One thousand a year are needed of the first bone of a robot finger, which links a knuckle to the middle bone, 44 mm further on; both neighbours are 10.4 mm wide, carry 6 mm steel journals on each side and bend by 90°. From the knuckle's axis, a tendon with 175 N of pull, 263 N at peak, ends on a 2 mm pin 7.6 mm toward the palm and 6.7 mm along. A second, equal tendon and the sensor wires run through the middle, and a return spring hooks on a pin 39 mm along. A 2 mm knuckle pin circles the first axis at 6.5 mm and a tendon pin the second at 8.6 mm; a grip pad is screwed through the bone to a back cover at 17 and 26.5 mm, 5.2 mm to each side. One more pressed pin, 47.9 mm along and 3.9 mm toward the back, carries the fingertip's links and stops the middle bone when it is straight. A 0.8 mm sensor board is pressed on to pegs on one side, 7.7 and 35.5 mm along, and its wires are laced to the bone. The joints get little grease and no sealing.

Acetal runs on steel with little grease, so the joints need no bushes. At rated pull each knuckle journal carries 175 N over at least 6 × 2.5 mm, about 12 MPa. The bone is milled, with each pair of bores reamed together so that the pins line up.

It is 16.6 mm wide, with a 10.6 mm fork at each end and cheeks of 3 mm. A 6.4 mm hollow joins the forks for the tendon and wires. The tendon's pin bears on 4.8 mm of an ear on each side: 263 N over 19 mm² is 14 MPa at peak, which acetal bears.

Curved tracks 3.1 mm wide let the neighbours' pins swing. Their closed ends are the stops, at the straight knuckle and at the fully bent middle joint, so no stop parts are needed. Holes for the pressed pins are 1.95 mm, under the pins' size, to keep their grip in warm plastic. Rebates in the sides take the pad's skirts.

The part in CadQuery (millimetres):

```python
"""Proximal phalanx."""

import math
import cadquery as cq

PROXIMAL = 44
FLEXION = 90
HOLLOW = 3.2
FORK = 5.3
OUTER = 8.3
PIN_JOURNAL_D = 6
DOWEL_D = 2.01
PEG_PRESS = 0.09
ACETAL_DOWEL = 1.95
MCP_ANCHOR, PIP_ANCHOR = (-7.6, 6.7), (-6.8, 5.3)
MCP_SPRING_ARM, MCP_SPRING_ANGLE, LINK_ARM, ARM_ANGLE = 6.5, 55, 5.5, 45
MCP_SPRING_END = (4.6, 39)
PHALANX_FRONT = -7
PAD_RIM = -4.2
PROXIMAL_SCREWS = [(x, z) for z in (17, 26.5) for x in (-5.2, 5.2)]
PROXIMAL_SEAT = 3.5
THIN_BOARD, HALL_CAPACITOR = 0.8, 5.2
WIRE_WINDOWS = (12, 21.75)
WINDOW_BACKS = (1, 1.75)
JOINT_BOARD_PEGS = (7.7, 35.5)
PEG_D = 1.5
LACE_D = 1.3
LACE_PITCH = 2.4
LACE_BRIDGE = 2
KNOT_D = 4
WALL_TIE = (0.8, 30.2)
WINDOW_TIE_X = -4.6


def sin(angle):
    return math.sin(math.radians(angle))


def cos(angle):
    return math.cos(math.radians(angle))


def arm(radius, angle, z=0):
    """(y, z) of a pin at that radius from a joint at z, turned from the link's direction toward its back."""
    return radius * sin(angle), z + radius * cos(angle)


LINK_ROOT = arm(LINK_ARM, ARM_ANGLE, PROXIMAL)


def side(x=0):
    """Sketch in (y, z); extrudes toward +x."""
    return cq.Workplane("YZ", origin=(x, 0, 0))


def front(y=0):
    """Sketch in (x, z); extrudes toward the palm side, -y."""
    return cq.Workplane("XZ", origin=(0, y, 0))


def window(workplane, u0, v0, u1, v1, depth, r=1.6):
    """A block from corner to corner, with rounded corners."""
    sketch = cq.Sketch().rect(u1 - u0, v1 - v0).vertices().fillet(r)
    return workplane.center((u0 + u1) / 2, (v0 + v1) / 2).placeSketch(sketch).extrude(depth)


def hull(*circles):
    """A belt round circles (y, z, radius), given anticlockwise, as wide as the link."""
    pairs = zip(circles, circles[1:] + circles[:1])
    normals = [math.atan2(b[1] - a[1], b[0] - a[0]) - math.acos((a[2] - b[2]) / math.dist(a[:2], b[:2])) for a, b in pairs]
    arcs = []
    for (u, v, r), start, end in zip(circles, normals[-1:] + normals[:-1], normals):
        sweep = (end - start) % math.tau
        arcs.append([(u + r * math.cos(t), v + r * math.sin(t)) for t in (start, start + sweep / 2, start + sweep)])
    belt = side().moveTo(*arcs[-1][2])
    for a, m, b in arcs:
        belt = belt.lineTo(*a).threePointArc(m, b)
    return belt.close().extrude(OUTER, both=True)


def pin_track(radius, start, end, z=0):
    """The 3.1 mm track in which a 2 mm pin swings round a joint; its end at start is the pin's stop."""
    half = 1.55
    a, b = start + math.degrees((half - DOWEL_D / 2) / radius), end
    inner, outer = radius - half, radius + half

    def spot(r, angle, along=0):
        y, height = arm(r, angle, z)
        return y + along * cos(angle), height - along * sin(angle)

    return (
        side()
        .moveTo(*spot(inner, a))
        .threePointArc(spot(inner, (a + b) / 2), spot(inner, b))
        .threePointArc(spot(radius, b, half), spot(outer, b))
        .threePointArc(spot(outer, (a + b) / 2), spot(outer, a))
        .threePointArc(spot(radius, a, -half), spot(inner, a))
        .close()
        .extrude(OUTER, both=True)
    )


def lacing_holes(workplane, across, wall):
    """Two holes, and between them the bridge that a bundle of wires is laced to; in a thick wall the knot is sunk."""
    sunk = round(wall - LACE_BRIDGE, 3)
    spots = [(s * across[0] * LACE_PITCH / 2, s * across[1] * LACE_PITCH / 2) for s in (-1, 1)]
    knot = workplane.circle(KNOT_D / 2).extrude(sunk)
    return knot.union(workplane.pushPoints(spots).circle(LACE_D / 2).extrude(wall, combine=False))


z0, z1, channel, bevel = 9, 34, 7.1, 3
anchor_angle = math.degrees(math.atan2(*PIP_ANCHOR))

link = (
    side()
    .polyline([(-4, 0), (4.6, 0), (6.2, 3), (6.2, 8), (PROXIMAL_SEAT, 14), (PROXIMAL_SEAT, PROXIMAL), (-4.8, PROXIMAL), (PHALANX_FRONT, 34), (PHALANX_FRONT, 6)])
    .close()
    .extrude(OUTER, both=True)
    .union(hull((0, 0, 4.9), (*MCP_ANCHOR, 2.2)))
    .union(hull((0, PROXIMAL, 4.9), (0, 32, 2.2), (*MCP_SPRING_END, 2.2), (*LINK_ROOT, 2.3)))
    .cut(pin_track(MCP_SPRING_ARM, MCP_SPRING_ANGLE, MCP_SPRING_ANGLE + FLEXION))
    .cut(pin_track(math.hypot(*PIP_ANCHOR), anchor_angle - FLEXION, anchor_angle, PROXIMAL))
)

# rebates for the pad's skirts
rebate = (
    side(channel - 0.1)
    .polyline([(-12, z0), (PHALANX_FRONT + 0.3, z0), (PAD_RIM, z0 + bevel - 0.3), (PAD_RIM, z1 - bevel + 0.3), (PHALANX_FRONT + 0.3, z1), (-12, z1)])
    .close()
    .extrude(2 * (OUTER - channel + 0.1))
    .edges("|X and (not <Y)")
    .fillet(1.6)
)
link = link.cut(rebate).cut(rebate.mirror("YZ"))

# the two forks
link = (
    link.cut(window(front(10), -FORK, -10, FORK, 4.5, 22))
    .cut(window(front(10), -HOLLOW, -10, HOLLOW, 9.8, 22))
    .cut(window(front(10), -FORK, 33.2, FORK, 60, 22))
    .cut(window(front(10), -HOLLOW, 22, HOLLOW, 40, 22))
)

# room for the knuckle, behind the anchor's ears
link = link.cut(window(front(MCP_ANCHOR[0] + 1.8), -FORK, -10, FORK, 8, -15))

# the hollow over the web
link = link.cut(
    cq.Workplane("XY", origin=(-HOLLOW, PHALANX_FRONT + 1.5, 0)).box(2 * HOLLOW, 10 - PHALANX_FRONT - 1.5, PROXIMAL, centered=False)
)

for z, back in zip(WIRE_WINDOWS, WINDOW_BACKS):
    link = link.cut(window(side(-OUTER), back - 3.5, z - 3.1, back, z + 3.1, OUTER - HOLLOW))

pegs = side(-OUTER).pushPoints([(0, z) for z in JOINT_BOARD_PEGS]).circle((PEG_D + PEG_PRESS) / 2).extrude(-THIN_BOARD)
link = link.union(pegs)

# in line through both cheeks
link = link.copyWorkplane(side(OUTER)).pushPoints([(0, 0), (0, PROXIMAL)]).cskHole(PIN_JOURNAL_D, PIN_JOURNAL_D + 0.2, 90)
link = link.copyWorkplane(side(OUTER)).pushPoints([LINK_ROOT, MCP_SPRING_END, MCP_ANCHOR]).cskHole(ACETAL_DOWEL, ACETAL_DOWEL + 0.2, 90)

capacitors = side(-OUTER).pushPoints([(0, z) for z in (HALL_CAPACITOR, PROXIMAL - HALL_CAPACITOR)]).circle(2.4 / 2).extrude(0.8)
screws = front(PHALANX_FRONT).pushPoints(PROXIMAL_SCREWS).circle(1.8 / 2).extrude(PHALANX_FRONT - PROXIMAL_SEAT)
link = (
    link.cut(capacitors)
    .cut(lacing_holes(cq.Workplane("XZ", origin=(WINDOW_TIE_X, 5.5, WIRE_WINDOWS[0])), (0, 1), 5.5 - WINDOW_BACKS[0]))
    .cut(lacing_holes(cq.Workplane("YZ", origin=(-OUTER, *WALL_TIE)), (1, 0), OUTER - HOLLOW))
    .cut(screws)
)

result = link
```
